We need the front wall for the case of a heated laboratory bath, 300 a year. Measured from mid-width, underside and outer face: a tank rim's seal presses down with 60 N at 186.5 mm height, 3 to 8 mm behind the face, with insulation from 9.2 mm behind; M4 standoffs hold the foot 105 mm either side, 21 mm behind; side panels cover the face beyond 107.5 mm. At 40.5 mm height sit a timer, 56.5 mm left (6 mm spindle, M3 screws 13 mm either side), and a 74 × 54 mm control panel, 53 mm right (M3 screws 32.5 mm either side), whose parts pass through 19.2 mm to each side, 19.2 below and 23 above its centre. Warm air must escape but spills stay out; a skirt hangs 3.5 mm in front, down to 177.5 mm.

One sheet can be wall, tank ledge and foot together, so I bend it from 1 mm aluminium 5052, laser cut and powder coated. It is light and does not rust on a wet bench.

The ledge is 7 mm deep. It carries 4 mm of the seal's width and stops 2.2 mm short of the insulation. The load is 60 N over 244 mm, about 0.25 N/mm at a 5 mm lever, which gives some 7 MPa at the bend.

The wall is 244 mm wide, so each side panel overlaps it by 14.5 mm. The foot turns inward and has 5 mm holes for the standoffs.

The control window is 44 × 45 mm, set 2 mm above the panel's centre because the parts reach higher than they reach low. The panel covers its edges. A 10 mm hole clears the timer spindle.

Four 30 × 3 mm vents sit at 179.5 mm height, wholly behind the skirt.

CAD program (FreeCAD, mm):

```python
"""Front panel, drawn in its place in the bath: x = 0 is mid-width, the underside lies at z = 22.5 and the outer face at y = -83."""

import FreeCAD as App
import Part
from FreeCAD import Vector

T, BEND_R = 1, 1.5  # sheet, inside radius of its bends
CASE_D = 168
WALL_W, LEDGE_Y = 244, 76  # the tank hangs on ledges
WALL_Y = CASE_D / 2 - T  # outer face of front and rear wall
FOOT_H = 6
FOOT_X = 105
FOOT_Y = 62
FRAME_TOP = 216
SPACER_H = 6
PILLAR_H = 15
TOOTHED_T = 0.5
CASE_Z, CASE_TOP = FOOT_H + T + PILLAR_H + TOOTHED_T, FRAME_TOP - T - SPACER_H
VENT, VENT_PITCH, VENTS_AT = (30, 3), 8, (-20, 202)  # the walls' vents lie behind the frame's skirt, where no spill runs
CONTROL_Z = 63
DIAL_X = -56.5
TIMER_SCREWS = 26
PANEL_X = 53
PANEL_SCREWS = 65


def pair(pitch):
    return [-pitch / 2, pitch / 2]


def front_hole(x, z, d):
    """Round hole through the front wall"""
    return Part.makeCylinder(d / 2, T, Vector(x, -WALL_Y, z), Vector(0, 1, 0))


def front_slot(x, z, length, width):
    """Level slot through the front wall, length over its round ends"""
    r = width / 2
    a = length / 2 - r
    y = -WALL_Y
    outline = Part.Wire([
        Part.LineSegment(Vector(x - a, y, z - r), Vector(x + a, y, z - r)).toShape(),
        Part.Arc(Vector(x + a, y, z - r), Vector(x + a + r, y, z), Vector(x + a, y, z + r)).toShape(),
        Part.LineSegment(Vector(x + a, y, z + r), Vector(x - a, y, z + r)).toShape(),
        Part.Arc(Vector(x - a, y, z + r), Vector(x - a - r, y, z), Vector(x - a, y, z - r)).toShape(),
    ])
    return Part.Face(outline).extrude(Vector(0, T, 0))


def bend_edges(shape, y):
    """Edges along x that lie at the given y"""
    return [
        e for e in shape.Edges
        if abs(e.CenterOfMass.x) < 0.01 and abs(e.CenterOfMass.y - y) < 0.01
    ]


# Front wall, with the tank's ledge and a foot flange
profile = [
    (-LEDGE_Y, CASE_TOP),
    (-WALL_Y, CASE_TOP),
    (-WALL_Y, CASE_Z),
    (-(FOOT_Y - 8), CASE_Z),
    (-(FOOT_Y - 8), CASE_Z + T),
    (-WALL_Y + T, CASE_Z + T),
    (-WALL_Y + T, CASE_TOP - T),
    (-LEDGE_Y, CASE_TOP - T),
]
points = [Vector(-WALL_W / 2, y, z) for y, z in profile]
blank = Part.Face(Part.makePolygon(points + points[:1])).extrude(Vector(WALL_W, 0, 0))
blank = blank.makeFillet(BEND_R + T, bend_edges(blank, -WALL_Y))
blank = blank.makeFillet(BEND_R, bend_edges(blank, -WALL_Y + T))

foot_holes = [
    Part.makeCylinder(5 / 2, T, Vector(x, -FOOT_Y, CASE_Z))
    for x in (-FOOT_X, FOOT_X)
]
vents = [
    front_slot(VENTS_AT[0] + (i - 1.5) * (VENT[0] + VENT_PITCH), VENTS_AT[1], *VENT)
    for i in range(4)
]

dial = front_hole(DIAL_X, CONTROL_Z, 10)
dial_screws = [front_hole(DIAL_X + x, CONTROL_Z, 3.4) for x in pair(TIMER_SCREWS)]

window = Part.makeBox(44, T, 45, Vector(PANEL_X - 44 / 2, -WALL_Y, CONTROL_Z + 2 - 45 / 2))
window = window.makeFillet(2, [e for e in window.Edges if abs(e.Length - T) < 0.01])
panel_screws = [front_hole(PANEL_X + x, CONTROL_Z, 3.4) for x in pair(PANEL_SCREWS)]

result = blank.cut(foot_holes + vents + [dial] + dial_screws + [window] + panel_screws)
Part.show(result)
```
